- Hangs half a television on two rails and carries its tilting channel. Datum: the channel's front face, and the height of the tilt axis, which lies 27 mm before that face.
- Rails: 10 mm thick, 25 mm high, front faces 35 mm behind the datum; tops 100.5 mm above and 59.5 mm below the axis. Columns begin 55 mm behind the datum.
- Channel: a U open to the rear, 30 mm inside. It tilts 8 degrees back and 6 forward on M6 guide bolts, 60 mm from the axis and 35 degrees above and below level. An M6 clamp knob sits level on the same arc.
- The channel's screws, on its centre line, are driven from behind.
- A block, 12 x 10 mm, for an M6 screw goes beneath the lower rail.
- Load: 245 N, 40 mm before the datum; 1.5 times without yielding.
- 20,000 a year.

Two side plates joined at the back make a U that nests in the channel: 29.2 mm wide, with 0.4 mm of play each side. It is blanked and folded from 2 mm DC01, then powder coated.

At the top, a finger reaches 8 mm down behind the upper rail, ramped to guide it on. A shoulder rests 5 mm deep on the lower rail, so both rails share the weight. The load's offset pulls on the finger with 245 x 80 / 160 = 123 N. That is about 24 MPa at its 4.8 mm root.

The block's lugs start 16 mm below the lower rail, so the body can be lifted the 8 mm that the finger needs. Only four narrow bridges, 10 or 11 mm high, close the back, so a driver reaches most screws. The front edge falls back at both ends to clear the tilted channel. Each side has an 8.7 mm hole, and one of the two takes a clinch nut for the knob.

CAD program (CadQuery, mm):

```python
"""Hook body."""

from math import cos, radians, sin
import cadquery as cq

HOLE_PITCH, HOLE_COUNT, FIRST_HOLE_Z = 80, 7, 1025
HOLE_ZS = [FIRST_HOLE_Z + i * HOLE_PITCH for i in range(HOLE_COUNT)]
RAIL_H = 25
RAIL_T = 10
RAIL_ZS = HOLE_ZS[1], HOLE_ZS[3]
SHEET = 2
BEND_R = 2
BEND = BEND_R + SHEET
CHANNEL_W = 34
PIVOT_Y, ARC_R, GUIDE_ANGLE = -27, 60, 35  # the screen tilts about a line near its own centre of gravity
SPARE_ANGLE, SPARE_D = 16, 4
GUIDE_D = 6.2
SIDE_PLAY = 0.4
BODY_W = CHANNEL_W - 2 * (SHEET + SIDE_PLAY)
BODY_WAIST, BODY_BACK = 35, 55
BODY_FRONT, FRONT_H, HEAD_Y, FOOT_Y = 14, 60, 22, 17  # the front edge falls back at both ends to clear the tilted channel
EAR_Z, EAR_RS, HOLLOW_Y = 5, (20, 24), 42
HOLLOW_H, EAR_ROOT, EAR_TOP, EAR_FOOT = 23, 33, 44, 57  # above and below EAR_Z
UPPER_RAIL = 88
RAIL_TOP = UPPER_RAIL + RAIL_H / 2
LOWER_RAIL_TOP = RAIL_TOP - (RAIL_ZS[1] - RAIL_ZS[0])
HOOK_H, LUG_GAP, LUG_H = 10, 16, 10  # the lug passes under the lower rail while the finger passes over the upper
FINGER_L, FINGER_LAND, FINGER_R, HOOK_PLAY = 8, 3, 1, 1.2  # behind the upper rail, ramped to a round tip
SHOULDER, SHOULDER_LEAD = 5, 2.5  # rests on the lower rail, which so takes half the weight
BODY_TOP, LUG_TOP = RAIL_TOP + HOOK_H, LOWER_RAIL_TOP - RAIL_H - LUG_GAP
SEAT_Z = LUG_TOP - LUG_H
BODY_RUNS = (SEAT_Z, LUG_TOP), (EAR_Z - EAR_TOP, EAR_Z - EAR_ROOT), (EAR_Z + EAR_ROOT, EAR_Z + EAR_TOP), (RAIL_TOP, BODY_TOP)
CLINCH_HOLE_D = 8.7


def on_arc(angle):
    """A point (y, z) of the guide's arc about the tilt axis."""
    return PIVOT_Y + ARC_R * cos(radians(angle)), ARC_R * sin(radians(angle))


def body_flange():
    """A side of the hook body, from the end of its bends: hook, two ears, the shoulder for the lower rail, and the lug for the screw seat."""
    edge, throat, tip = BODY_BACK - BEND, BODY_WAIST + RAIL_T + HOOK_PLAY, RAIL_TOP - FINGER_L + FINGER_R
    nose = BODY_WAIST + SHOULDER + SHOULDER_LEAD, LOWER_RAIL_TOP + SHOULDER_LEAD
    flange = (
        cq.Workplane("YZ")
        .moveTo(edge, SEAT_Z)
        .lineTo(FOOT_Y, SEAT_Z)
        .lineTo(BODY_FRONT, -FRONT_H)
        .lineTo(BODY_FRONT, FRONT_H)
        .lineTo(HEAD_Y, BODY_TOP)
        .lineTo(edge, BODY_TOP)
        .lineTo(edge, tip)
        .threePointArc((edge - FINGER_R, tip - FINGER_R), (edge - 2 * FINGER_R, tip))
        .lineTo(throat, RAIL_TOP - FINGER_LAND)
        .lineTo(throat, RAIL_TOP)
        .lineTo(BODY_WAIST, RAIL_TOP)
        .lineTo(BODY_WAIST, EAR_Z + EAR_FOOT)
        .radiusArc((edge, EAR_Z + EAR_TOP), -EAR_RS[0])
        .lineTo(edge, EAR_Z + EAR_ROOT)
        .lineTo(HOLLOW_Y, EAR_Z + HOLLOW_H)
        .lineTo(HOLLOW_Y, EAR_Z - HOLLOW_H)
        .lineTo(edge, EAR_Z - EAR_ROOT)
        .lineTo(edge, EAR_Z - EAR_TOP)
        .radiusArc(nose, -EAR_RS[1])
        .lineTo(BODY_WAIST + SHOULDER, LOWER_RAIL_TOP)
        .lineTo(BODY_WAIST, LOWER_RAIL_TOP)
        .lineTo(BODY_WAIST, LUG_TOP)
        .lineTo(edge, LUG_TOP)
        .close()
        .extrude(SHEET)
    )
    # the four corners of the front edge
    flange = flange.edges("|X").filter(lambda e: e.Center().y < HEAD_Y + 1).fillet(2 * SHEET)
    # the corners of the hollow and the root of the lug
    flange = (
        flange.edges("|X")
        .filter(
            lambda e: abs(e.Center().y - HOLLOW_Y) < 0.1
            or abs(e.Center().y - BODY_WAIST) < 0.1 and e.Center().z < LUG_TOP + 1
        )
        .fillet(SHEET)
    )
    for angle, d in ((GUIDE_ANGLE, GUIDE_D), (SPARE_ANGLE, SPARE_D), (0, CLINCH_HOLE_D), (-SPARE_ANGLE, SPARE_D), (-GUIDE_ANGLE, GUIDE_D)):
        flange = flange.cut(cq.Workplane("YZ").moveTo(*on_arc(angle)).circle(d / 2).extrude(SHEET))
    return flange


def bridge(low, high):
    """A strip of the back with the bends at both its ends."""
    x, y = BODY_W / 2, BODY_BACK
    return (
        cq.Workplane("XY", origin=(0, 0, low))
        .moveTo(-x, y - BEND)
        .radiusArc((-x + BEND, y), BEND)
        .lineTo(x - BEND, y)
        .radiusArc((x, y - BEND), BEND)
        .lineTo(x - SHEET, y - BEND)
        .radiusArc((x - BEND, y - SHEET), -BEND_R)
        .lineTo(-x + BEND, y - SHEET)
        .radiusArc((-x + SHEET, y - BEND), -BEND_R)
        .close()
        .extrude(high - low)
    )


flange = body_flange()
result = flange.translate((-BODY_W / 2, 0, 0)).union(flange.translate((BODY_W / 2 - SHEET, 0, 0)))

# Four bridges tie the sides together at the back; the screen's screws are reached between them.
for low, high in BODY_RUNS:
    result = result.union(bridge(low, high))
```
